Both hands turn a bender's press screw by this bar.

Requirements:
- It passes through a 14.2 mm cross hole in the screw's head, which is 25 mm across, and must slide through it for a longer lever.
- A bought ball knob goes on each end and keeps the bar in: 28 mm across, 26 mm high, with an M10 thread 15 mm deep.
- The screw needs 47 N m at the largest tube when well greased, and 66 N m when poorly greased.
- Aim for 200 N a hand or less.
- The whole torque may come on one side of the bar.
- Workshop use, handled with greasy gloves; 300 a year.

A plain 14 mm bar slides in the head's hole with 0.2 mm of play. I make it C45, turned at the ends, 230 mm between shoulders.

Centred, each hand works about 128 mm from the axis: 47 / (2 x 0.128) = 184 N, but 258 N when the grease is poor. That misses the aim. Slid fully out, the lever is 230 mm, and both hands on the end knob need 66 / 0.23 = 287 N, or about 144 N each. I accept this rather than a longer bar that is in the way for every small tube.

Slid out is also the hardest case for the steel. 287 N at 218 mm from the head's face gives 63 N m, or about 233 MPa in the 14 mm section.

The M10 ends are 14 mm long, so the knobs seat on the shoulders before they bottom. A relief, 7.7 mm across and 3 mm long, lets the thread run out there.

CAD program (CadQuery, mm):

```python
"""T-bar."""

import cadquery as cq

BAR_D = 14
BAR_L = 230
BAR_M, BAR_END, BAR_RELIEF_D, BAR_RELIEF = 10, 14, 7.7, 3

shoulder, end = BAR_L / 2, BAR_L / 2 + BAR_END

result = (
    cq.Workplane("XZ")
    .polyline([
        (0, 0), (BAR_D / 2, 0), (BAR_D / 2, shoulder),
        (BAR_RELIEF_D / 2, shoulder), (BAR_RELIEF_D / 2, shoulder + BAR_RELIEF),
        (BAR_M / 2, shoulder + BAR_RELIEF), (BAR_M / 2, end - 1),
        (BAR_M / 2 - 1, end), (0, end),
    ])
    .close()
    .revolve(360, (0, 0, 0), (0, 1, 0))
    .mirror("XY", union=True)
)
```
